The 30 mm pivot pins in a demolition robot's outriggers must not turn or creep out, and the part wanted here holds a pin by its tail. The pin comes through a steel boss of 66 mm diameter and stands 26 mm out of its face. It has an 11 mm cross hole 14 mm from that face. At working pressure up to 121 kN rests on the pin, and with dry grease the friction tries to turn it with about 270 N m. The pin must come out with hand tools after years in mud, and nothing should stick out beyond its tail. At 8 a robot, that makes 960 a year.

A flag plate with two screws would need space beside the boss and would stand out where rubble catches it. A ring round the tail does the job almost within the boss's own outline: one M10 bolt crosses ring and pin, stops both turning and sliding, and comes out with two spanners.

The ring is turned from S355 tube, 46 mm outside, and as long as the tail, 26 mm. It is welded to the boss, where 10 mm of face all round leave room for the weld. Then it is bored to 30 mm in line with the fork and cross-drilled 11 mm, 14 mm from the boss.

At 270 N m the bolt is sheared at two places 30 mm apart, with 9 kN at each, or about 170 MPa in its thread's core. The ring's 8 mm wall carries that at about 113 MPa. All end edges are chamfered 1 mm, so the pin finds its way in.

The model, in OpenSCAD:

```openscad
// Leg collar. Its end at z = 0 lies on the boss's face, and the pin's tail points toward -z.

$fn = 96;

LEAD_IN = 1;
LEG_PIN = 30;
PIN_TAIL = 26;
LOCK_AT = 14;
COLLAR = 46;  // outside diameter, with an M10 bolt: 830 N m against a drag of 270
CLEAR = 11;  // clearance hole

module sleeve(bore, outside, z0, z1, edge = LEAD_IN) {
    r = bore / 2;
    R = outside / 2;
    rotate_extrude()
        polygon([
            [r + edge, z0], [R - edge, z0], [R, z0 + edge], [R, z1 - edge],
            [R - edge, z1], [r + edge, z1], [r, z1 - edge], [r, z0 + edge]
        ]);
}

module lock_hole(d, face = 0) {
    translate([0, 0, face - LOCK_AT])
        rotate([0, 90, 0])
            cylinder(d = CLEAR, h = 2 * d, center = true);
}

difference() {
    sleeve(LEG_PIN, COLLAR, -PIN_TAIL, 0);
    lock_hole(LEG_PIN);
}
```
